The arm of our rover stands on a slewing ring, and this part carries the arm's upright bracket on the ring's turning half. Heights are from the ring's top face, positions from its axis.

- Turning inner ring: bore 55 mm, outside 85 mm, eight M5 threads on 65 mm, the first at 22.5 degrees. The fixed outer ring, up to 120 mm, ends at the same height.
- The bracket is 12 mm thick and centred on y −28. Its foot must stand at +10. It has M5 threads at x ±22 and ±44, and 6 mm dowels at x ±33.
- Cables rise in the middle through a fixed collar, 30 mm inside, which ends at −4.
- The deck round it has a 128 mm opening.

The arm tips the bracket along x with up to 280 N m, and turns with up to 90 N m. One a year.

The part has to run true on the ring, so it is turned from a slice of aluminium bar: a disc 124 mm across with its top at +10.

Below, a 54.95 mm pilot, 3 mm long, centres it in the inner ring. Only the middle 82 mm touches. Outside that the underside steps up by 1 mm, so it can't rub on the fixed ring. A 36 mm bore, chamfered at the top, passes the cables and ends 1 mm above the collar.

The bracket's screws come from below, with counterbored heads. 280 N m pulls an outer one with 280 × 0.044 / (2 × (0.044² + 0.022²)) = 2.5 kN, well within an M5. The turning torque goes to the dowels: 90 N m over 66 mm is 1.4 kN each, or 48 MPa of shear. Their holes are reamed with the bracket screwed on.

Six screws from above hold the disc to the ring. The other two of the ring's threads lie under the bracket, and get no hole from this side.

CAD program (build123d, mm):

```python
"""Turntable. Here z counts from the floor under the rover; the ring's top face is z = 485."""

from math import cos, radians, sin
from build123d import *

CLEAR = {2: 2.4, 3: 3.4, 4: 4.5, 5: 5.5, 6: 6.6, 8: 9}  # ISO 273 clearance holes
TURNTABLE_Z = 495
RING_Z = (470, 485)
RING_BORE = 55
RING_INNER_PCD = 65
TURNTABLE_D = 124
TURNTABLE_BORE = 36
BRACKET_Z, BRACKET_FOOT, BRACKET_DOWELS, BRACKET_DOWEL = (22, 34), (-44, -22, 22, 44), (-33, 33), (6, 16)
Z = Vector(0, 0, 1)
MID = Align.CENTER
HIGH = Align.MAX
ADD = Mode.ADD
CUT = Mode.SUBTRACT


def polar(r, angle):
    return r * cos(radians(angle)), r * sin(radians(angle))


def bolt_circle(count, diameter, start=0, centre=(0, 0)):
    return [(centre[0] + x, centre[1] + y) for x, y in (polar(diameter / 2, start + 360 * k / count) for k in range(count))]


def on_z(z, points):
    return [(x, y, z) for x, y in points]


def facing(point, way):
    """A place whose -z runs along way, as a screw's shank does."""
    return Location(Plane(origin=point, z_dir=-way))


def drill(points, way, diameter, depth, mode=CUT):
    with Locations(*[facing(point, way) for point in points]):
        Cylinder(diameter / 2, depth, align=(MID, MID, HIGH), mode=mode)


def lathe(*profile, mode=ADD):
    """Revolves a half section, given as (diameter, z), about z."""
    revolve(Face(Wire.make_polygon([(d / 2, 0, z) for d, z in profile])), Axis.Z, mode=mode)


TURRET_HOLES = bolt_circle(8, RING_INNER_PCD, 22.5)
TABLE_HOLES = [(x, y) for x, y in TURRET_HOLES if y > -BRACKET_Z[0]]  # the other two lie under the bracket
FOOT_HOLES, FOOT_DOWELS = ([(x, -sum(BRACKET_Z) / 2) for x in places] for places in (BRACKET_FOOT, BRACKET_DOWELS))

foot = RING_Z[1]
with BuildPart() as table:
    lathe((TURNTABLE_BORE, foot - 3), (RING_BORE - 1.05, foot - 3), (RING_BORE - 0.05, foot - 2.5), (RING_BORE - 0.05, foot), (82, foot), (82, foot + 1), (TURNTABLE_D, foot + 1),
          (TURNTABLE_D, TURNTABLE_Z - 1), (TURNTABLE_D - 2, TURNTABLE_Z), (TURNTABLE_BORE + 2, TURNTABLE_Z), (TURNTABLE_BORE, TURNTABLE_Z - 1))
    drill(on_z(foot, TABLE_HOLES + FOOT_HOLES), Z, CLEAR[5], 10)
    drill(on_z(foot, FOOT_DOWELS), Z, BRACKET_DOWEL[0], 10)
    drill(on_z(foot, FOOT_HOLES), Z, 9.5, 6)

result = table.part
```
